- Floor of a 1.5 m wheeled service robot; everything stands on it or hangs from it. Datum: (x, y) in mm, x = 0 in the middle, front toward −y.
- Above: spine (±68, −50/−30) and deck posts (±50, −232), (±95, −118), with M5 end threads; gussets (±96, −73/−7), battery strap (±107.8, 32/54), battery stops (±45, −2.8/88.8), M5.
- Below: motor brackets (±82/±108, −198/−134), M5; rocker bearings (±21, 62.5/117.5), M4; the rocker's rubber buffers, Ø10, glued on at (±115, 107).
- Seven skirt hangers at (±80, −243), (±214, −62), (±176, 80, turned 35°), (0, 156): M5 pairs 22 apart, 21 inboard.
- Units, M4 at y ± e: (±40, −168, e 45), (168, −56, 45), (−160, −44, 47), (124, −22), (38, −39), (−42, −39), e 20; (155, 32), (182, 30), e 25.
- Cable grommet: 30 hole at (0, −62).
- Wheels Ø130 x 42 at (±168, −166), axle 38 below.
- Room: x ±224, y −253 to 166.
- Load 353 N. Dry rooms. 20 a year.

The plate has to hold 56 screws in threads of its own, from both sides, so thread depth sets its thickness. At 6.35 mm an M5 thread has 1.27 diameters of steel, and no nuts are needed. Aluminium would be lighter, but its threads would wear sooner under repeated repair.

Bending is mild. With all 353 N in the middle of a 256 mm span the moment is 353 x 256 / 4 = 22,600 N mm. Even on the narrowest section between wheels and rocker, about 195 mm of metal, that stays under 20 MPa.

Laser cutting suits 20 a year and gives the outline freely. Notches at the front corners leave 3 mm beside each wheel and 5 mm behind it. The slanted rear edges follow the turned hangers. Six windows take out about 0.9 kg.

Spine and posts have threaded ends, so they get 5.5 mm clearance holes. All other screw holes are tapped in a jig after cutting, and the plate is powder-coated.

The part in build123d (millimetres):

```python
"""Chassis plate."""

import math
from functools import cache
from build123d import *

SKIRT = (
    (35, 247, -285, 189, -72, 2.8, 2.35), (52, 256, -296, 197, -72, 2.8, 2.4), (82, 256, -298, 199, -72, 2.8, 2.4),
    (128, 246, -291, 198, -70, 2.85, 2.4), (190, 227, -280, 189, -65, 2.9, 2.3), (260, 203, -268, 166, -61, 2.9, 2.2),
    (330, 181, -257, 129, -57, 2.9, 2.2), (410, 159, -239, 94, -51, 2.95, 2.2), (490, 144, -210, 75, -46, 3, 2.2),
    (580, 133, -170, 63, -42, 3.1, 2.3), (680, 127, -139, 54, -40, 3.3, 2.4), (765, 124, -123, 48, -38, 3.5, 2.5),
    (783, 121, -119, 45, -38, 3.5, 2.5), (792, 112, -110, 37, -38, 3.4, 2.5), (796, 98, -99, 26, -38, 3.2, 2.6))
BOTTOM_GAP, BOTTOM_CORNER = 10, 70  # the bottom's opening: its distance from the chassis, and its radius round a caster
CLEAR = {2: 2.4, 2.2: 2.6, 2.5: 2.9, 2.9: 3.3, 3: 3.4, 4: 4.5, 4.2: 4.7, 5: 5.5}
EAR_T = 2
PLAY = 0.3  # between the battery and its strap and stops
CHASSIS_Z, CHASSIS_T, SHEET_T = 103, 6.35, 3.04
CHASSIS_TOP = CHASSIS_Z + CHASSIS_T
CHASSIS_X, CHASSIS_Y, QUARTER = 214, (-243, 156), (176, 80, 35)  # half width, front and back; a point and the heading of the slanted rear edge
CHASSIS_NOSE, WHEEL_ARCH = (110, -212), (144, -108)  # half width of the front edge and y of its corners; the corner of a wheel's notch
CHASSIS_WINDOWS = (((-76, 76), (10, 48)), ((-190, -128), (14, 44)), *(((s * a, s * b), y) for s in (1, -1) for a, b, y in ((36, 100, (102, 144)), (18, 62, (-198, -138)))))
HANGERS = ((80, CHASSIS_Y[0], -90), (CHASSIS_X, -62, 0), QUARTER, (0, CHASSIS_Y[1], 90))  # on the left half's edge: x, y, heading
HANGER_T = 4.76
HANGER_HOLES = ((-21, 22, 6), (19, 34, 5))  # above and below: x, pitch and diameter, wide enough to centre the skirt
GROMMET, GROMMET_Y = (30, 22, 34, 2), -62  # the plate's hole, its bore, and its lips
WHEEL_Y = -166
MOTOR_X = 124
BRACKET_SCREWS = ((-16, -42), (-32, 32))
ROCKER_WAIST = (70, 110)
PILLOW = (55, 13, 5)
PILLOW_RISE = 15
PILLOW_PITCH = 42
PILLOW_RING = (12, 15)
BATTERY = (181, 77, 167)
BATTERY_Y = 43
STRAP_T = 2
STRAP_FOOT = 24
STRAP_HALF = BATTERY[0] / 2 + PLAY
BATTERY_STOP, BATTERY_STOP_SCREW = (110, 14), 45
DECK_POST = 40
DECK_T = 4.76
DECK_Z = CHASSIS_TOP + DECK_POST
DECK_TOP = DECK_Z + DECK_T
DECK_POSTS = ((50, -232), (95, -118))
CASED_UNITS = {  # body, the screws' places along y, and where the copies stand
    "Computer": ((112, 112, 48), 64, [(0, -168, DECK_TOP)]),
    "Servo converter": ((62, 76, 36), 45, [(133, -143, DECK_TOP), (40, -168, CHASSIS_TOP), (-40, -168, CHASSIS_TOP)]),  # torso, left arm, right arm
    "Computer converter": ((50, 58, 30), 36, [(-137, -132, DECK_TOP)]),
    "Motor driver": ((56, 58, 22), 36, [(-92, -196, DECK_TOP)]),
    "Contactor": ((30, 34, 42), 24, [(82, -212, DECK_TOP)]),
    "Fuse block": ((50, 76, 30), 45, [(168, -56, CHASSIS_TOP)]),
    "Safety relay": ((24, 80, 70), 47, [(-160, -44, CHASSIS_TOP)]),
    "Brake relay": ((28, 28, 26), 20, [(124, -22, CHASSIS_TOP), (38, -39, CHASSIS_TOP), (-42, -39, CHASSIS_TOP)]),  # one for each servo converter
    "Main fuse": ((20, 36, 22), 25, [(155, 32, CHASSIS_TOP)]),
    "Charging diode": ((20, 36, 14), 25, [(182, 30, CHASSIS_TOP)])}
PROFILE = 20
UPRIGHT_X = 68
UPRIGHT_Y = -40
GUSSET = (84, 120, 27)
TOP_PLATE_T = 4.76
CUT = Mode.SUBTRACT
SIDES = (1, -1)


def facing(point, way, level=None):
    """A place with its z along way; its x is level, unless given."""
    way = Vector(way)
    across = level or (Vector(0, 0, 1).cross(way) if math.hypot(way.X, way.Y) > 1e-6 else Vector(1, 0, 0))
    return Location(Plane(origin=point, x_dir=across, z_dir=way))


def opposite(place):
    """The place of the mirror image, for a piece that is mirrored, or symmetric, about its own YZ plane."""
    plane = Plane(place)
    o, x, z = plane.origin, plane.x_dir, plane.z_dir
    return Location(Plane(origin=(-o.X, o.Y, o.Z), x_dir=(x.X, -x.Y, -x.Z), z_dir=(-z.X, z.Y, z.Z)))


def both(places):
    return [*places, *map(opposite, places)]


def rounded(corners, radius=0):
    """The face inside corners (u, v), or (u, v, radius of its own)."""
    face = Face(Wire.make_polygon([(u, v, 0) for u, v, *_ in corners]))
    for u, v, *own in corners:
        if r := own[0] if own else radius:
            face = face.fillet_2d(r, [face.vertices().sort_by_distance((u, v, 0))[0]])
    return face


def pad(u, v, radius):
    """A rectangle with round corners between two values of u and of v."""
    return rounded([(u[0], v[0]), (u[1], v[0]), (u[1], v[1]), (u[0], v[1])], radius)


rocker_axis = facing((0, sum(ROCKER_WAIST) / 2, CHASSIS_Z - PILLOW_RISE), (0, -1, 0))
pillow_places = [rocker_axis * Pos(0, 0, s * (ROCKER_WAIST[1] - ROCKER_WAIST[0] + PILLOW_RING[1]) / 2) for s in SIDES]
pillow_screws = [p * facing((s * PILLOW_PITCH / 2, PILLOW_RISE - PILLOW[2], 0), (0, -1, 0)) for p in pillow_places for s in SIDES]
bracket_screws = both([Pos(MOTOR_X + x, WHEEL_Y + y, CHASSIS_Z - SHEET_T) * Rot(180, 0, 0) for x in BRACKET_SCREWS[0] for y in BRACKET_SCREWS[1]])
upright_cores = [(s * UPRIGHT_X, UPRIGHT_Y + t * PROFILE / 2) for s in SIDES for t in SIDES]
post_spots = [(s * x, y) for x, y in DECK_POSTS for s in SIDES]
STRAP_SCREW = (STRAP_HALF + STRAP_T + STRAP_FOOT - 9, 11)
strap_screws = [Pos(s * STRAP_SCREW[0], BATTERY_Y + t * STRAP_SCREW[1], CHASSIS_TOP + STRAP_T) for s in SIDES for t in SIDES]
battery_stops = [Pos(0, BATTERY_Y + s * ((BATTERY[1] + BATTERY_STOP[1]) / 2 + PLAY), CHASSIS_TOP) for s in SIDES]
battery_stop_screws = [stop * Pos(s * BATTERY_STOP_SCREW, 0, TOP_PLATE_T) for stop in battery_stops for s in SIDES]
gusset_place = Pos(UPRIGHT_X + PROFILE / 2, UPRIGHT_Y, CHASSIS_TOP)
GUSSET_FEET = [(GUSSET[2] - 9, s * (GUSSET[0] / 2 - 9)) for s in SIDES]
gusset_screws = both([gusset_place * Pos(x, y, SHEET_T) for x, y in GUSSET_FEET])
HANGER_DROP = CHASSIS_Z - SKIRT[0][0]
hanger_places = [Pos(s * x, y, CHASSIS_Z) * Rot(0, 0, 90 + s * (heading - 90)) for x, y, heading in HANGERS for s in SIDES if x or s > 0]
hanger_screws, skirt_screws = ([p * Pos(x, s * pitch / 2, -drop - HANGER_T) * Rot(180, 0, 0) for p in hanger_places for s in SIDES]
                               for (x, pitch, _), drop in zip(HANGER_HOLES, (0, HANGER_DROP)))
deck_screws, chassis_screws = ([Pos(x, y + s * ear, z + EAR_T) for _, ear, spots in CASED_UNITS.values() for x, y, z in spots if z == level for s in SIDES]
                               for level in (DECK_TOP, CHASSIS_TOP))


def plan(places):
    return [(round(p.position.X, 3), round(p.position.Y, 3)) for p in places]


CHASSIS_TAPS = plan(bracket_screws + strap_screws + battery_stop_screws + gusset_screws + hanger_screws)
CHASSIS_HOLES = upright_cores + post_spots
CHASSIS_UNIT_TAPS = plan(chassis_screws + pillow_screws)


def flat_plate(outline, thickness, holes, windows=()):
    """A plate on z = 0; holes maps each diameter to its places."""
    with BuildPart() as plate:
        with BuildSketch():
            add(outline)
            for window in windows:
                add(window, mode=CUT)
            for d, spots in holes.items():
                with Locations(*spots):
                    Circle(d / 2, mode=CUT)
        extrude(amount=thickness)
    return plate.part


def symmetric(half):
    """The face inside the corners of its left half."""
    return rounded([*half, *((-x, y, r) for x, y, r in half[::-1])])


def rear_corners(out, radius):
    """The ends of the chassis' slanted rear edge, with all edges moved out by so much; radius is that of the rear corner."""
    (u, v, heading), x, y = QUARTER, CHASSIS_X + out, CHASSIS_Y[1] + out
    c, s = math.cos(math.radians(heading)), math.sin(math.radians(heading))
    reach = u * c + v * s + out
    return [(x, (reach - x * c) / s, 30 + out), ((reach - y * s) / c, y, radius)]


@cache
def make_chassis_plate():
    (nose_x, nose_y), (arch_x, arch_y) = CHASSIS_NOSE, WHEEL_ARCH
    outline = symmetric([(nose_x, CHASSIS_Y[0], 14), (arch_x, nose_y, 14), (arch_x, arch_y, 6), (CHASSIS_X, arch_y, 10), *rear_corners(0, BOTTOM_CORNER - BOTTOM_GAP)])
    return flat_plate(outline, CHASSIS_T, {4: CHASSIS_UNIT_TAPS, 5: CHASSIS_TAPS, CLEAR[5]: CHASSIS_HOLES, GROMMET[0]: [(0, GROMMET_Y)]},
                      [pad(sorted(x), y, 10) for x, y in CHASSIS_WINDOWS])


result = make_chassis_plate()
```
